I'm after the pivot hub of a folding camera arm, 12 a year. The arm is a box of 3 mm sheet, 56 mm wide over its outer faces, and the holes in its sheet at the pivot will be cut to suit. A flanged plastic bush presses in from each side. It is 18 mm outside and 16 long, for a 16 mm pin, with a flange 24 across and 1 thick. The fixed lugs on either side are 58.6 apart. The sheet round the pivot ends 20 mm from the axis at the closest.

The arm's cylinder and weight put about 3 kN on the pivot. The robot is hosed down and works in corrosive sludge, and the two bushes must stay in line after the arm is welded.

Two separate rings in thin sheet would go out of line when welded, so one tube-like boss runs through both walls. It is turned from 304 bar and its bore is reamed.

The length is 56 mm, flush with the arm's outer faces. With a 1 mm bush flange at each end that makes 58, and leaves 0.6 mm of play between the lugs. The bore is 18 mm for the press fit, with a 0.5 chamfer at each end to start the bushes.

The outside is 28 mm. That carries the whole 24 mm flange and leaves a rim 2 mm wide outside it for the weld to the sheet. It also gives a wall of 5 mm behind the bush and keeps 6 mm of sheet round the hole at its narrowest. The 3 kN spreads over two bushes of 16 × 16 mm, about 6 MPa each.

CAD program (CadQuery, mm):

```python
"""Arm boss."""

import cadquery as cq

ARM_HALF = 28

ARM_BOSS_D = 28

result = (
    cq.Workplane("XY", origin=(0, 0, -ARM_HALF))
    .circle(ARM_BOSS_D / 2)
    .circle(18 / 2)
    .extrude(2 * ARM_HALF)
    .edges("%CIRCLE")
    .edges(cq.selectors.RadiusNthSelector(0))
    .chamfer(0.5)
)
```
